Job: connect a small motor to the burr spindle of a nail grinder, in line, inside a narrow barrel. Take z = 0 at the top face of the spindle's upper bearing.

- Spindle end: 4.98 mm across, up to z = 5.5.
- Motor shaft: 2 mm across, reaching down to z = 7; the part that carries the motor begins at z = 14.
- Barrel bore: 11.5 mm, standing still.
- The bearing's inner ring is 6.9 mm across, and only this ring may be touched.
- Two 2.5 mm holes in the barrel, on one side at z = 3 and 9.3, give a key access.
- 12,000 rpm, 12 mN m at the peak.
- The motor must come out for replacement.
- Two a year are enough.

At 12 mN m the shafts need little grip: 12 N at the motor's 1 mm radius and 5 N at the spindle. A rigid sleeve with one M2 set screw for each shaft is enough, and it comes apart through the barrel's two key holes, so the screws sit at z = 3 and 9.3.

The sleeve is turned from brass C360, which takes small threads cleanly. Both bores, 5 mm and 2 mm, are cut in one chucking, because any offset between them would shake the burr at 12,000 rpm.

It is 9.5 mm across, which leaves 1 mm to the barrel and 2.25 mm of thread over the spindle. At 12 mm long it stays 2 mm short of the motor's carrier. The 5 mm bore is 6 mm deep, so the spindle ends 0.5 mm before its floor. The lower end is reduced to 6.8 mm for its first 0.5 mm, so it touches the bearing's inner ring alone.

CAD program (build123d, mm):

```python
"""Coupling. The bearing's top face is at z = 1 here, so every height is 1 mm more than in the brief."""

from build123d import *

SPINDLE_TOP = 6.5
COUPLING_D, COUPLING_Z, COUPLING_STEP, COUPLING_SCREW_Z = 9.5, (1, 13), SPINDLE_TOP + 0.5, (4, 10.3)
Y = Vector(0, 1, 0)
CENTRE = [(0, 0)]
ON_BASE = (Align.CENTER, Align.CENTER, Align.MIN)


def site(point, out):
    """A place on a face, with z pointing out of it."""
    return Location(Plane(point, z_dir=out))


def disc(d, z0, z1, at=CENTRE, mode=Mode.ADD):
    with Locations(*[(x, y, z0) for x, y in at]):
        Cylinder(d / 2, z1 - z0, align=ON_BASE, mode=mode)


def bore(d, z0, z1, at=CENTRE):
    disc(d, z0, z1, at, Mode.SUBTRACT)


def holes(places, d, depth, above=0):
    with Locations(*[p * Pos(0, 0, -depth) for p in places]):
        Cylinder(d / 2, depth + above, align=ON_BASE, mode=Mode.SUBTRACT)


def outline(points, rounds=(), plane=Plane.XY):
    """A polygon; rounds gives (corner, radius)."""
    with BuildSketch(plane) as plan:
        with BuildLine():
            Polyline(*points, close=True)
        make_face()
        for corner, radius in rounds:
            fillet(plan.vertices().sort_by_distance((*points[corner], 0))[0], radius)
    return plan.sketch


def turned(profile, mode=Mode.ADD):
    revolve(outline(profile, plane=Plane.XZ), Axis.Z, mode=mode)


COUPLING_OUTSIDE = [(3.4, COUPLING_Z[0]), (3.4, COUPLING_Z[0] + 0.5), (COUPLING_D / 2 - 0.3, COUPLING_Z[0] + 0.5), (COUPLING_D / 2, COUPLING_Z[0] + 0.8), (COUPLING_D / 2, COUPLING_Z[1] - 0.3), (COUPLING_D / 2 - 0.3, COUPLING_Z[1])]
COUPLING_SCREWS = [site((0, -COUPLING_D / 2, z), -Y) for z in COUPLING_SCREW_Z]

with BuildPart() as coupling:
    turned([(0, COUPLING_Z[0]), *COUPLING_OUTSIDE, (0, COUPLING_Z[1])])
    bore(5, COUPLING_Z[0], COUPLING_STEP)
    bore(4.8, COUPLING_Z[0], COUPLING_STEP + 0.5)
    bore(2, *COUPLING_Z)
    holes(COUPLING_SCREWS, 2, COUPLING_D / 2)  # tapped M2

result = coupling.part
```
